This part carries one front motor of a quadcopter. Datum: the motor's axis, x outward along the arm, in mm.

- **Motor:** four M3 on a 19 circle, at 45 degrees. A 5.5 screw head at its centre stands 0.5 below its face.
- **Brace:** M3 screws at (-69.1, 4.6) and (-73.5, 11.2).
- **Body:** two plates 6 apart grip the inner end, with M3 screws at (-148.6, -6.6) and (-155.5, 2.1). A fixed M3 screw stands at (-166.5, 1.4); the part must slide in past it from outside.
- **Other arms:** they begin at two lines through (-187.5, 6.5), one at 31.5 degrees to x and one square to it.

Thrust is 25 N upward, and the motor should rise no more than 3. Live leads lie on top. Knocks are common, so it must be replaceable. 4,000 a year.

The 6 mm gap fixes the thickness, so the arm is a flat profile, routed from phenolic laminate, which insulates under the leads.

Bending grows toward the body, and the shank tapers to suit: 11.5 mm wide near the motor, 16.3 mm at the root. Where the root begins, 25 N x 141 mm over 16.3 x 6² / 6 = 98 mm³ gives 36 MPa, which the laminate bears. Stiffness fails: at about 7.9 GPa the motor rises some 11 mm. An arm for flight needs carbon plate of the same outline. Carbon conducts, so the live leads must then lie in an insulating sleeve wherever they run along the arm, or a chafed one shorts to it.

The root ends in a fork, 3.2 mm wide and flared at its mouth, that slides onto the fixed screw. Its corners stop 0.05 mm short of the two lines, so neighbouring roots locate one another.

A 7 mm eye clears the motor's centre screw. Beyond the motor a looped guard reaches 21.5 mm from the axis, to take knocks along the arm.

The model, in build123d:

```python
"""Front arm."""

import math
from build123d import *

ARM_T = 6
M3_CLEAR = 3.2
FRONT_POST = (26.3, -47)
STACK_Y, STACK_PITCH = -15.5, 30.5  # standard 30.5 x 30.5 board stack
ARM_NUT_X, ARM_NUT_REACH = 25, 20.5
FRONT_NUT = (ARM_NUT_X, STACK_Y - ARM_NUT_REACH)
FRONT_STACK = (STACK_PITCH / 2, STACK_Y - STACK_PITCH / 2)
LUG_R = 4.5
MOTOR_PCD, MOTOR_EYE_D = 19, 7  # standard motor base: four M3 on 19
MOTOR_HOLE = MOTOR_PCD / 2 * math.cos(math.radians(45))
MOTOR_LOBE_R, GUARD_X, GUARD_R = 4.8, 17, 4.5
NECK_X, NECK_W, NECK_R, SHOULDER_X, SHOULDER_W = -25, 11.5, 14, -145, 16.5
ROOT_GAP, ROOT_R = 0.05, 1.7  # from each root to the centre lines: the four roots key one another
FORK_W, FORK_L, FORK_FLARE, FORK_R = 3.2, 14, 0.5, 1  # an arm slides in between the plates until this fork seats on its stack screw
FRONT = dict(motor=(156.5, -119), angle=-31.5, hand=1, lug=(-61.5, -80), ties=(-83, -137), slack=6)
BRACE_FOOT, BRACE_LEAN, BRACE_SPAN, BRACE_PITCH = (100, -79), 2.1, 143, 8
BRACE_END_R = 4
BRACE_HOLES = [0, BRACE_PITCH, BRACE_SPAN - BRACE_PITCH, BRACE_SPAN]
BRACE_POINTS = [(BRACE_FOOT[0] - s * math.sin(math.radians(BRACE_LEAN)), BRACE_FOOT[1] + s * math.cos(math.radians(BRACE_LEAN))) for s in BRACE_HOLES]


def belt(*circles):
    """A face bounded by arcs and their common tangents: (x, y, radius) anticlockwise, the radius negative where the edge is hollow."""
    runs = []
    for (x0, y0, r0), (x1, y1, r1) in zip(circles, circles[1:] + circles[:1]):
        heading = math.atan2(y1 - y0, x1 - x0) + math.asin((r0 - r1) / math.hypot(x1 - x0, y1 - y0))
        out = Vector(math.sin(heading), -math.cos(heading))
        runs.append((Vector(x0, y0) + out * r0, Vector(x1, y1) + out * r1))
    with BuildSketch() as sketch:
        with BuildLine():
            for (start, end), (onward, _) in zip(runs, runs[1:] + runs[:1]):
                Line(start, end)
                TangentArc(end, onward, tangent=(end - start).normalized())
        make_face()
    return sketch.sketch


def on_arm(arm, point):
    """A point of the body's right-hand side, seen from the arm's motor."""
    p = Vector(point[0] - arm["motor"][0], point[1] - arm["motor"][1]).rotate(Axis.Z, -arm["angle"])
    return p.X, p.Y * arm["hand"]


def arm_edge(x):
    """Half the width of the tapered shank."""
    return (NECK_W + (SHOULDER_W - NECK_W) * (x - NECK_X) / (SHOULDER_X - NECK_X)) / 2


def blend(x, radius, side=1):
    """A hollow arc that leaves the shank's edge at x."""
    return x, side * (arm_edge(x) + radius), -radius


def fork(arm, screw):
    """The slot in an arm's root, with its two prongs."""
    x, y = on_arm(arm, screw)
    side = FORK_W / 2 + FORK_FLARE + FORK_R
    return [(x - FORK_L, y + side, FORK_R), (x, y, -FORK_W / 2), (x - FORK_L, y - side, FORK_R)]


def arm_blank(arm, root, root_holes, brace_holes):
    """Motor pad with its tip guard, tapered shank with the brace's lug, and root."""
    lug = max((on_arm(arm, p) for p in brace_holes), key=lambda p: p[1])
    h = MOTOR_HOLE
    outline = belt((GUARD_X, 0, GUARD_R), (h, h, MOTOR_LOBE_R), (-h, h, MOTOR_LOBE_R), blend(NECK_X, NECK_R),
                   blend(arm["lug"][0], 4), (*lug, BRACE_END_R), blend(arm["lug"][1], 2), *root,
                   blend(NECK_X, NECK_R, -1), (-h, -h, MOTOR_LOBE_R), (h, -h, MOTOR_LOBE_R))
    guard_window = belt((GUARD_X, 0, 1.8), (GUARD_X - 4, 1.8, 1.8), (GUARD_X - 4, -1.8, 1.8))
    with BuildPart() as piece:
        extrude(outline, ARM_T)
        extrude(guard_window, ARM_T, mode=Mode.SUBTRACT)
        with Locations((0, 0, ARM_T)):
            Hole(MOTOR_EYE_D / 2)
            with PolarLocations(MOTOR_PCD / 2, 4, 45):
                Hole(M3_CLEAR / 2)
            with Locations(*[on_arm(arm, p) for p in root_holes + brace_holes]):
                Hole(M3_CLEAR / 2)
    return piece.part


corner = ROOT_GAP + ROOT_R
at = lambda point, r: (*on_arm(FRONT, point), r)
root = [blend(-141, 20), at((13, STACK_Y - corner), ROOT_R), *fork(FRONT, FRONT_STACK), at((corner, -34), ROOT_R), at(FRONT_POST, LUG_R), blend(-141, 6, -1)]

result = arm_blank(FRONT, root, [FRONT_POST, FRONT_NUT], BRACE_POINTS[:2])
```
